Under a robot vacuum cleaner, this part closes the battery pocket and keeps the 195 g pack in place. The surface it lies on is flat and 12 mm above the floor. Seen from the pocket's centre, the pocket is 72.4 mm wide and 38.7 mm from front to back, and a niche for the lead extends it to 50.2 mm on the right, between 1 and 18 mm behind the centre. Screw holes for 2.6 mm screws lie 43.5 mm to each side and 6 mm ahead. The pack's underside stands 0.7 mm inside the pocket, and a 3 mm foam pad below it should be pressed to 2 mm. The robot slides over thresholds of 12 mm. It is opened only to change the battery; 60,000 are made yearly.

The door hangs below the floor of the robot, so it must be thin and must not catch. It is an ABS moulding of 108 × 51 mm, 3 mm thick, which leaves 9 mm under its face. That is less than the threshold, so the edges are bevelled at 30 degrees all round for the door to ride up instead of butting. With an upright edge of 0.7 mm above it, the bevel would end 11.3 mm above the floor, and the top 0.7 mm of a 12 mm threshold would still butt. So the edge is only 0.2 mm high and the bevel ends at 11.8 mm; the rounded edge of a threshold slides past the rest.

The pack leaves only 0.7 mm for the foam. A dish 1.3 mm deep in the inner face makes up the 2 mm and still leaves 1.7 mm of wall. Two low ribs enter the pocket with 0.3 mm of play front and rear and place the door while the screws go in. Round the screws the outer face is cut back by 1.4 mm. Common pan heads, about 2.2 mm high, would still stand about 0.8 mm proud, and could catch on a threshold that the face slides over. The door therefore takes low-head screws, with heads at most 1.3 mm high and 5.2 mm wide, which lie wholly within the recess. Their drive is shallower, which will do for a door that is opened only to change the battery.

CAD program (CadQuery, mm):

```python
"""Battery door. Bevelled to slide over a threshold, and dished for the foam pad that holds the pack.

The origin lies on the outer face, below the pocket's centre; +y is forward and +z up, into the robot.
BATTERY_Y and DOOR_SCREWS are measured from the robot's centre
"""

import cadquery as cq

SIDES = (-1, 1)


def pair(*points):
    """Each point on the left and on the right."""
    return [(side * x, y) for x, y in points for side in SIDES]


SMALL = 2.2
MEDIUM = 2.6
LARGE = 2.9
CLEAR = {SMALL: 2.4, MEDIUM: 2.8, LARGE: 3.2}
BATTERY_Y = 84
POCKET = (72.4, 38.7)
DOOR_SCREWS, DOOR, DOOR_SIZE, DOOR_EAR, DOOR_DISH = pair((43.5, 90)), 3, (108, 51), 1.6, 1.3
RAMP = 30


def pad(width, depth, radius):
    return cq.Sketch().rect(width, depth).vertices().fillet(radius)


def level(z):
    return cq.Workplane("XY", origin=(0, 0, z))


ears, plan = [(x, y - BATTERY_Y) for x, y in DOOR_SCREWS], pad(*DOOR_SIZE, 7)

edge = level(DOOR - 0.2).placeSketch(plan).extrude(0.2)     # a higher edge would butt against a threshold
bevel = (
    cq.Workplane(cq.Plane(origin=(0, 0, DOOR - 0.2), xDir=(1, 0, 0), normal=(0, 0, -1)))
    .placeSketch(plan)
    .extrude(DOOR - 0.2, taper=90 - RAMP)
)
# sinks low screw heads, at most 1.3 high and 5.2 wide
heads = level(0).pushPoints(ears).circle(5.6 / 2).extrude(DOOR - DOOR_EAR)
dish = level(DOOR - DOOR_DISH).placeSketch(pad(POCKET[0] - 6, POCKET[1] - 6, 3)).extrude(DOOR_DISH)
ribs = (
    level(DOOR)
    .pushPoints([(0, side * (POCKET[1] / 2 - 0.9)) for side in SIDES])
    .rect(POCKET[0] - 1.4, 1.2)
    .extrude(1.2)
)
screws = level(0).pushPoints(ears).circle(CLEAR[MEDIUM] / 2).extrude(DOOR)

result = edge.union(bevel).cut(heads).cut(dish).union(ribs).cut(screws)
```
